A drive unit on a bridge inspection robot tows a trolley along the rail, through one of these arms on each side. Take the trolley's 20 mm pivot pin as zero, x toward the drive and y up, in millimetres. The drive's side plate lies flat against the arm and has M12 threads at (180, 180) and (180, 250). Beside the arm it carries a bearing housing of 124 mm diameter, centred at (275, 230). A 20 mm pin of a sprung lever turns in the arm at (125, 85) and pushes down with 1.2 kN. Towing adds 0.6 kN along x. The trolley's plate is 2 mm clear of the arm and carries a screw head of 13 mm diameter at (60, 35). The drive rocks 1° each way in use; lifted off the rail, it must hang on that head. Sixteen are needed a year, for outdoor use.

All five points lie in one plane, so a flat plate does the job: 12 mm S355, laser-cut and galvanised, with the bush seats reamed afterwards. Towing and the lever's push bend it with about 170 N m at the lower bolt. There it is some 90 mm wide, which gives roughly 10 MPa. Strength therefore doesn't set the outline; it simply leaves metal round the holes, with 18 mm corners, and keeps 6 mm off the bearing housing.

The thickness suits the bushes, which go 10 mm deep into 23 mm holes. Their 1.5 mm flanges fit the 2 mm gap on the trolley's side.

The screw head sits 69 mm from the pivot. A 15.5 mm hole would give it 1.25 mm all round, and 1° of rocking takes 1.21 mm. But the zinc takes some 0.08 mm, and the pivot pin's M12 end can sit 0.25 mm off centre in the trolley's 12.5 mm hole. That would leave 0.92 mm, or 0.76°, and miss the 1°. The hole is therefore 16.5 mm, which leaves 1.42 mm, or 1.17°. Beyond that the hole's edge rests on the head and carries the drive. The bolt holes are 13.5 mm. Their play lets the drive's wheel, 275 mm along from the pivot, sit up to 2.2 mm high or low on the arm. That tilts the arm by 0.45°, more than the 0.17° to spare, so the bolts must be tightened with the drive on a level rail and the screw head centred in its hole.

The part in OpenSCAD (millimetres):

```openscad
// Tow arm.

$fn = 96;

PLATE = 12;  // frames, flanges and lugs
CLEAR_12 = 13.5;  // clearance hole
BUSH_OUTSIDE = 23;
TROLLEY_Y = 400;
DRIVE_Y = 800;
// on the trolley; off the rail, the drive hangs on that screw
ARM_PIVOT = [125, -150];
DROOP_STOP = [185, -115];
DROOP_HOLE = 16.5;
ARM_SCREWS = [[-95, 30], [-95, 100]];  // on the drive plate
LEVER_PIVOT = [-150, -65];
eps = 0.01;

function from_drive(p) = [DRIVE_Y - TROLLEY_Y, 0] + p - ARM_PIVOT;

// Round holes through the plate.
module drill(spots, d) {
    for (p = spots)
        translate(p)
            cylinder(d = d, h = PLATE + 2 * eps, center = true);
}

// A polygon with rounded corners.
module outline(corners, radius) {
    offset(r = radius) offset(delta = -radius)
        offset(r = -radius) offset(delta = radius)
            polygon(corners);
}

difference() {
    linear_extrude(height = PLATE, center = true)
        outline([[-40, -38], [40, -42], [150, 50], [207, 140],
                 [207, 280], [153, 280], [110, 165], [-40, 30]], 18);
    drill([[0, 0], from_drive(LEVER_PIVOT)], BUSH_OUTSIDE);
    drill([for (spot = ARM_SCREWS) from_drive(spot)], CLEAR_12);
    drill([DROOP_STOP - ARM_PIVOT], DROOP_HOLE);
}
```
